Beside the doorway of a loading lift, a tall narrow bay is open at each end of the lift. Close it so that the operator can still watch the carriage. Both ends take the same piece, eight a year.

x runs from the lift's front face, and heights are from the floor. The bay lies between 50 mm steel tubes: a post from x 0 to 50 and a jamb from 220 to 270. Cross tubes span 112 to 162 and 1,905 to 1,955. The jamb's face beyond x 245 belongs to the doorway's own guard.

Leads from a cabinet come through at three places:
- x 130, height 215: a bundle 24 across
- x 75, height 580: into a duct with a 44 mm square bore, which runs on through the other end
- x 75, height 670: a bundle 27 across

Someone may lean on it with 150 N.

Transparent acrylic keeps the carriage in view, and a laser cuts the outline and all holes in one go. The pane is 216 wide, from x 27 to 243, so it laps 23 onto each upright and stops short of the doorway's guard. It reaches from 140 to 1,955 and so covers both cross tubes' faces at least in part.

It is 8 thick. A 150 N push between screw lines 192 apart gives 7.2 N m. Spread over only 100 mm of height, less the 40 mm hole near the middle, that is 11 MPa, about a sixth of what acrylic bears.

Eight M4 screws in 5.8 holes, 560 apart in height, leave it room to expand beside steel. The lead holes are 40, 42 and 30: each clears its bundle, and the middle one stays inside the duct's bore. One cut serves both ends, so the end away from the cabinet has two holes it does not need.

The part in FreeCAD (millimetres):

```python
"""Narrow end pane."""

import FreeCAD as App
import Part
from FreeCAD import Vector

DEPTH = 960
TUBE = 50
BEAM = 100
BEAM_Z = 1855
GANTRY_Z = BEAM_Z + BEAM
LIFT_PANE_T = 8
JAMB_XS, JAMB_SCREW, END_FIXINGS = (245, 605), 14, range(200, 1900, 280)
END_BAYS, END_PANE_ZS, END_PANE_EDGE = ((TUBE / 2, JAMB_XS[0]), (JAMB_XS[1], DEPTH - TUBE / 2)), (140, GANTRY_Z), 2
LIFT_DUCT_X = 75
LIFT_DUCT_Z = 580
LEAD_HOLES = [(130, 215, 40), (LIFT_DUCT_X, LIFT_DUCT_Z, 42), (LIFT_DUCT_X, 670, 30)]  # x, z, diameter


def screen(across, zs, thickness, screws, ways=()):
    """An upright guard drawn flat, with y as the height above the floor; ways are (across, height, diameter) for leads."""
    p = Part.makeBox(across[1] - across[0], zs[1] - zs[0], thickness, Vector(across[0], zs[0], 0))
    p = p.makeFillet(3, [e for e in p.Edges if e.BoundBox.ZLength > thickness / 2])
    holes = [
        Part.makeCylinder(d / 2, thickness + 2, Vector(u, z, -1))
        for u, z, d in [*((u, z, 5.8) for u, z in screws), *ways]
    ]
    return p.cut(holes)


def bay_screws(bay, zs):
    return [(x, z) for x in (bay[0] + JAMB_SCREW, bay[1] - JAMB_SCREW) for z in zs]


bay = END_BAYS[0]
top = END_PANE_ZS[1]
thickness = LIFT_PANE_T
zs = END_FIXINGS[::2]
ways = LEAD_HOLES

result = screen((bay[0] + END_PANE_EDGE, bay[1] - END_PANE_EDGE), (END_PANE_ZS[0], top), thickness, bay_screws(bay, zs), ways)
Part.show(result)
```
